Join an air cylinder's piston rod to the stud on a sliding welding head, on one vertical axis, so that the head's height can be trimmed by a few millimetres and then locked.

Measured down from the rod's shoulder: the rod's M20 x 1.5 thread runs to 40 mm. The stud has the same thread, right-handed too, from its tip at 66 mm to 106 mm, and its plain body begins at 109 mm. A lock nut 10 mm thick goes on each thread, outside your part. The rod can turn in its cylinder, and has flats 22 mm across just above its shoulder. The rod pushes with 3,010 N and pulls with 2,720 N. Nothing else is near. It is an indoor machine, and 60 are needed a year.

The force is axial and modest, so the threads decide the shape. Between rod shoulder and stud body there are 109 mm; two nuts take 20 mm. A length of 87 mm fills the rest with 2 mm to spare.

C45 round bar is turned to 32 mm, drilled right through at 18.5 mm and tapped from both ends. Drilling through leaves no blind bottom to trap chips. Each thread is 34 mm deep. The rod engages 30 mm and the stud 31 mm, about one and a half diameters, which leaves 3 to 4 mm of thread beyond each tip. To trim the head's height, the joint can close by the 2 mm to spare, or be unscrewed by a few millimetres. The rod is turned for this, by its flats: both threads are right-handed, so the coupling turned alone only travels along them. With the upper nut against the rod's shoulder, a spanner on the rod, turned against one on the lower nut, then jams both nuts on the coupling, which needs no flats of its own.

Outside the threads the section is π/4 x (32² - 20²) = 490 mm², so 3,010 N gives 6 MPa. The outside stays plain and round, and the part is blackened against rust.

CAD program (FreeCAD, mm):

```python
"""Coupling. z = 0 is its lower end, 97 mm below the rod's shoulder, and z points up."""

import FreeCAD as App
import Part
from FreeCAD import Vector

UP = Vector(0, 0, 1)
DOWN = Vector(0, 0, -1)
EDGE = 0.5  # lead-in chamfer of bores, spigots and shaft ends

ROD_THREAD = 20
ROD_PITCH = 1.5
COUPLING_D, COUPLING_L, COUPLING_TAP = 32, 87, 34

coupling = Part.makeCylinder(COUPLING_D / 2, COUPLING_L)
coupling = coupling.makeChamfer(EDGE, [e for e in coupling.Edges if isinstance(e.Curve, Part.Circle)])
coupling = coupling.cut(Part.makeCylinder((ROD_THREAD - ROD_PITCH) / 2, COUPLING_L))
for way, z in ((UP, 0), (DOWN, COUPLING_L)):
    coupling = coupling.cut(Part.makeCylinder(ROD_THREAD / 2, COUPLING_TAP, Vector(0, 0, z), way))

result = coupling
Part.show(result)
```
